- A make-believe button on the chest of a walking toy robot for children from four up. It doesn't move or switch anything.
- Datum: the centre of its seat, a flat round land 9.8 mm across that faces forward on an ABS chest shell.
- A 2.1 mm hole runs straight back from the datum through the wall, which is about 2.6 mm thick there. Behind the wall, 5 mm is free.
- It should catch the light and feel smooth. Nothing limits it to the front.
- Fingernails must not lift it, and it must stay on when the toy, up to 300 g, falls from 850 mm.
- Indoor use.
- 200,000 a year.

The button carries no load except a child's attempts to get it off and the blow when the toy falls on its front, so it needs a good bond and no edge to grip. Such a blow mostly presses it onto its seat. I mould it in ABS, like the chest, because solvent then welds the two together over the whole flat back.

It is 9.4 mm across, which leaves 0.2 mm of the land showing all round and hides small errors of position. The rim rises almost straight for 0.7 mm, and a shallow dome takes it to 2.8 mm. That leaves no undercut for a nail.

One 2.0 mm peg locates it. A round button doesn't care how it is turned, so a second peg would add nothing. The peg is 3 mm long, goes right through the wall and has a 0.3 mm chamfer to find the hole.

Dome and peg draw in opposite directions from the flat back, so a plain two-plate mould makes it, and the dome's half can be polished.

CAD program (FreeCAD, mm):

```python
"""Chest button. The origin is the centre of its seat, and +Z is forward on the toy."""

import math
import FreeCAD as App
import Part
from FreeCAD import Vector

PEG_D = 2.0
PEG_L = 2.5
BUTTON_D = 9.4
BUTTON_H = 2.8


def peg(at, d=PEG_D, length=PEG_L, root=0.0):
    """A peg that points down from root, with a lead-in at its tip."""
    tip = root - length
    pin = Part.makeCylinder(d / 2, length + 0.6, Vector(at[0], at[1], tip))
    return pin.makeChamfer(0.3, [e for e in pin.Edges if abs(e.CenterOfMass.z - tip) < 1e-4])


rim, skirt = BUTTON_D / 2 - 0.05, 0.7

# The domed front is a sphere centred on the Z axis
rise = BUTTON_H - skirt
dome_r = (rim**2 + rise**2) / (2 * rise)
half = math.asin(rim / dome_r) / 2
top = Vector(0, 0, BUTTON_H)
middle = Vector(dome_r * math.sin(half), 0, BUTTON_H - dome_r * (1 - math.cos(half)))
edge = Vector(rim, 0, skirt)

sides = Part.makePolygon([top, Vector(0, 0, 0), Vector(BUTTON_D / 2, 0, 0), edge])
dome = Part.Arc(edge, middle, top).toShape()
profile = Part.Face(Part.Wire(sides.Edges + [dome]))
button = profile.revolve(Vector(0, 0, 0), Vector(0, 0, 1), 360)
button = button.fuse(peg((0, 0), length=3)).removeSplitter()

result = button
Part.show(result)
```
